- Carries a 6,000 rpm boring spindle on a feed slide; 200 a year.
- Datum: x runs back from the front cap's joint face, z up from the slide. Axis at z 110.
- Slide: central key 20 wide, 7 high; four M16 bolts on 290 × 190, centred at x 210, fitted and tightened from above only.
- Front bearings: 125 outside, x 8 to 94, pushed back with 5 kN; their outer rings are 112 inside.
- Rear bearings: 110 outside, x 364 to 404, sliding. They enter from the front.
- Front cap: 124.9 spigot 8 long, eight M8 on 173. Rear cap at x 420: 109.9 spigot 8 long, four M8 on 136. Screws straddle the centre lines and engage 16. A 2.5 O-ring seals round each spigot.
- Belt case at x 420: four M12 on a 160 square.
- 3 kN across at x −60; belt pull 1.5 kN at x 472.
- Coolant outside. At most 255 wide, 85 kg.

The seats must stay true and the mass below 85 kg, so this is a grey iron sand casting with a cored chamber between the seats. It comes to about 76 kg.

The body is 220 wide, with side niches over the bolts. Holes of 26 in the top pads let bolts and wrench down to the 38 thick foot. Beside the front seat the niches leave a wall of 14 at the thinnest place.

The front seat ends in a shoulder of 113 bore. It backs the outer rings, yet lets the 110 rear bearings through. A groove 5 wide in front of it gives the hone room to run out. The rear seat is 110.02, so those rings can slide. Cones of 15° lead the rings into both seats.

A step 2 deep at each mouth squeezes the O-ring by a fifth. The sole is relieved in the middle, and a 25 hole drains the chamber into that relief.

CAD program (CadQuery, mm):

```python
"""Housing."""

from math import radians, tan
import cadquery as cq

LENGTH, WIDTH, HEIGHT, AXIS_H = 420, 230, 220, 110
BODY_W, BODY_H, BODY_CHAMFER = 220, 215, 20
FOOT_H, BOSS_R, CAST_R, EDGE_R = 38, 25, 3, 1.5
PAD_L, PAD_W, PAD_H, PAD_HOLE, PAD_MOUTH = 60, 45, 40, 26, 28  # the holes pass the bolts' wrench, and the four slings that lift the head
BOLT_PITCH_X, BOLT_PITCH_Y, BOLT_HOLE = 290, 190, 18  # for M16 mounting bolts
NICHE_Y, WALL_Y, PANEL_Y, PANEL_H = 77, 88, 96, 70
STOCK, DRAFT = 6, 1  # machining stock, and draft on the pads
RELIEF_L, RELIEF_W, RELIEF_H = 280, 130, 10  # in the sole
SLOT_W, SLOT_H = 20, 8  # takes the slide's locating key
CHAMBER_FROM, CHAMBER_TO, CHAMBER_W, CHAMBER_R, WALL = 112, 358, 122, 20, 22  # cored room between the seats
SUMP_D = 25  # clean-out, drain and breather in the chamber's floor
CASE_PITCH, CASE_THREAD, CASE_DEPTH = 160, 12, 24  # holes for the belt case
FRONT_LAND = 112
FRONT_OD = 125
FRONT_W = 22
REAR_OD = 110
SPACER_W = 20
SPIGOT_L = 8
SPACER_X = SPIGOT_L + 2 * FRONT_W  # a tandem pair, spacers, one opposed; the rear pair stands back to back and slides
FRONT_END = SPACER_X + SPACER_W + FRONT_W
SHOULDER_D = FRONT_LAND + 1  # lets the rear bearings through
SLIDE = 0.02
RUNOUT_W, RUNOUT_H = 5, 0.5  # groove at the front seat's shoulder, in which the hone runs out
LEAD_ANGLE, FRONT_LEAD, REAR_LEAD = 15, 2, 4  # cones that lead the outer rings into their seats
CAP_PCD = 173
CAP_SCREWS = 8
CAP_THREAD = 8
CAP_TAP_DEPTH = 20
REAR_PCD = 136
REAR_SCREWS = 4
GLAND_W = 3.25
GLAND_H = 2
PITCH = {6: 1, 8: 1.25, 10: 1.5, 12: 1.75, 24: 3}  # ISO coarse threads
TAP_DRILL = {6: 5, 8: 6.8, 10: 8.5, 12: 10.2}
BASE = (True, True, False)
MIDDLE = LENGTH / 2

# The end faces, seen along the spindle's axis into the metal
FRONT = cq.Plane(origin=(0, 0, AXIS_H), xDir=(0, 1, 0), normal=(1, 0, 0))
REAR = cq.Plane(origin=(LENGTH, 0, AXIS_H), xDir=(0, 1, 0), normal=(-1, 0, 0))


def bolt_circle(plane, pcd, count):
    """Evenly spaced places that straddle the centre lines."""
    return cq.Workplane(plane).polarArray(pcd / 2, 180 / count, 360, count)


BOLTS = [(MIDDLE + i * BOLT_PITCH_X / 2, j * BOLT_PITCH_Y / 2) for i in (-1, 1) for j in (-1, 1)]
CAP_HOLES, REAR_HOLES = bolt_circle(FRONT, CAP_PCD, CAP_SCREWS), bolt_circle(REAR, REAR_PCD, REAR_SCREWS)
CASE_HOLES = cq.Workplane(REAR).rarray(CASE_PITCH, CASE_PITCH, 2, 2)


def turned(corners):
    """A solid about Z from its (diameter, z) corners."""
    return cq.Workplane("XZ").polyline([(d / 2, z) for d, z in corners]).close().revolve(360, (0, 0, 0), (0, 1, 0))


def drill_depth(d, depth):
    return depth + 3 * PITCH[d]


def tapped(places, d, depth):
    """Blind tapped holes into the places' plane, with the tap drill's end below them."""
    core, floor = TAP_DRILL[d], drill_depth(d, depth)
    hole = turned([(0, 0), (d, 0), (d, depth), (core, depth), (core, floor), (0, floor + 0.3 * core)]).val()
    return places.eachpoint(lambda loc: hole.moved(loc), useLocalCoordinates=True)


def is_interior(edge, solid):
    """Whether an edge lies in an inside corner, where most of the space around it is solid."""
    middle, d = edge.positionAt(0.5), 0.1
    around = [middle + cq.Vector(x, y, z) for x in (-d, d) for y in (-d, d) for z in (-d, d)]
    return sum(solid.isInside(point) for point in around) > 4


def foot_sides(block):
    return block.faces("|Y").filter(lambda face: 0 <= face.Center().z <= FOOT_H)


def make_block():
    """The casting's outside, with stock on the faces that are machined; its middle is at x = 0."""
    length = LENGTH + 2 * STOCK
    block = (
        cq.Workplane()
        .box(length, BODY_W, BODY_H, centered=BASE)
        .edges("|X and >Z")
        .chamfer(BODY_CHAMFER)
        # Foot
        .union(cq.Workplane(origin=(0, 0, -STOCK)).box(length, WIDTH, FOOT_H + STOCK, centered=BASE))
    )
    # Top pads
    pads = (
        cq.Workplane(origin=(0, 0, HEIGHT - PAD_H))
        .rarray(BOLT_PITCH_X, WIDTH - PAD_W + STOCK, 2, 2)
        .rect(PAD_L + 2 * PAD_H * tan(radians(DRAFT)), PAD_W + STOCK)
        .extrude(PAD_H + STOCK, taper=DRAFT)
    )
    block = block.union(pads)
    solid = block.solids().val()
    block = block.edges().filter(lambda edge: is_interior(edge, solid)).fillet(CAST_R)
    # Side recesses, cut from the body and from a block that leaves the foot's half-round boss
    recess = make_recess()
    block = (
        block.union(cq.Workplane().box(4 * BOSS_R, WIDTH, AXIS_H, centered=BASE))
        .cut(recess)
        .cut(recess.mirror("XZ"))
    )
    # The foot's upper edge is rounded, and the stock stands on the flat of its side
    block = foot_sides(block).edges().filter(lambda edge: edge.Center().z > FOOT_H - 1).fillet(EDGE_R)
    for side in foot_sides(block).vals():
        block = block.union(cq.Workplane(obj=cq.Solid.extrudeLinear(side, side.normalAt() * STOCK)))
    # Relief in the sole
    return block.cut(make_relief())


def make_recess():
    """Side recess with a deeper niche at each bolt, around its name panel and the boss; the far side is alike."""
    recess_h = HEIGHT - PAD_H - FOOT_H
    inward = (True, False, False)
    boss = cq.Workplane(cq.Plane(origin=(0, 0, FOOT_H), xDir=(0, 0, -1), normal=(0, 1, 0))).circle(BOSS_R).extrude(WIDTH)
    middle = (
        cq.Workplane(origin=(0, WALL_Y, FOOT_H))
        .box(BOLT_PITCH_X, WIDTH / 2, recess_h, centered=inward)
        .cut(cq.Workplane(origin=(0, 0, AXIS_H)).box(LENGTH, 2 * PANEL_Y, PANEL_H))
        .cut(boss)
        .edges("(<Y exc |Z) or (|Y exc (<X or >X))")
        .fillet(CAST_R)
    )
    niche = (
        cq.Workplane(origin=(BOLT_PITCH_X / 2, NICHE_Y, FOOT_H))
        .box(PAD_L, WIDTH / 2, recess_h, centered=inward)
        .edges("|Y or <Y")
        .fillet(CAST_R)
    )
    return middle.union(niche).union(niche.mirror("YZ"))


def make_relief():
    depth = RELIEF_H + STOCK
    spread = depth * tan(radians(2 * DRAFT))
    return (
        cq.Workplane(origin=(0, 0, -STOCK))
        .sketch()
        .rect(RELIEF_L + 2 * spread, RELIEF_W + 2 * spread)
        .vertices()
        .fillet(CHAMBER_R + spread)
        .finalize()
        .extrude(depth, taper=2 * DRAFT)
        .faces(">Z")
        .edges()
        .fillet(CAST_R)
    )


def make_chamber():
    """The cored room between the two bearing seats."""
    return (
        cq.Workplane()
        .box(CHAMBER_TO - CHAMBER_FROM, CHAMBER_W, BODY_H - RELIEF_H - 2 * WALL, centered=(False, True, False))
        .edges("|X")
        .fillet(CHAMBER_R)
        .faces("<X or >X")
        .edges()
        .fillet(CAST_R)
        .translate((CHAMBER_FROM, 0, RELIEF_H + WALL))
    )


def lead_in(d, z, length):
    """A cone that narrows to the seat d over its length."""
    return [(d + 2 * length * tan(radians(LEAD_ANGLE)), z), (d, z + length)]


REAR_SEAT = REAR_OD + SLIDE
FRONT_MOUTH = [(FRONT_OD + 2 * GLAND_W, 0), (FRONT_OD + 2 * GLAND_W, GLAND_H), *lead_in(FRONT_OD, GLAND_H, FRONT_LEAD)]
RUNOUT = [(FRONT_OD, FRONT_END - RUNOUT_W), (FRONT_OD + 2 * RUNOUT_H, FRONT_END - RUNOUT_W + 1), (FRONT_OD + 2 * RUNOUT_H, FRONT_END)]
SHOULDER = [*lead_in(SHOULDER_D, FRONT_END, FRONT_LEAD), (SHOULDER_D, CHAMBER_TO - STOCK), *lead_in(REAR_SEAT, CHAMBER_TO, REAR_LEAD)]
REAR_MOUTH = [(REAR_SEAT, LENGTH - GLAND_H), (REAR_OD + 2 * GLAND_W, LENGTH - GLAND_H), (REAR_OD + 2 * GLAND_W, LENGTH)]

sole = cq.Workplane(origin=(MIDDLE, 0, 0))
bore = turned([(0, 0), *FRONT_MOUTH, *RUNOUT, *SHOULDER, *REAR_MOUTH, (0, LENGTH)])

result = (
    make_block()
    .translate((MIDDLE, 0, 0))
    .cut(make_chamber())
    # Machined ends, sole, sides and pads; locating slot; bolt holes, and the holes in the pads that let a wrench down to them
    .intersect(sole.box(LENGTH, WIDTH, HEIGHT, centered=BASE))
    .cut(sole.box(LENGTH, SLOT_W, SLOT_H, centered=BASE))
    .copyWorkplane(cq.Workplane(origin=(0, 0, HEIGHT)))
    .pushPoints(BOLTS)
    .hole(BOLT_HOLE)
    .pushPoints(BOLTS)
    .cskHole(PAD_HOLE, PAD_MOUTH, 90, PAD_H + CAST_R)
    # Drain, bearing seats and tapped holes
    .cut(cq.Workplane(origin=(MIDDLE, 0, 0)).circle(SUMP_D / 2).extrude(AXIS_H))
    .cut(bore.rotate((0, 0, 0), (0, 1, 0), 90).translate((0, 0, AXIS_H)))
    .cut(tapped(CAP_HOLES, CAP_THREAD, CAP_TAP_DEPTH))
    .cut(tapped(REAR_HOLES, CAP_THREAD, CAP_TAP_DEPTH))
    .cut(tapped(CASE_HOLES, CASE_THREAD, CASE_DEPTH))
)
```
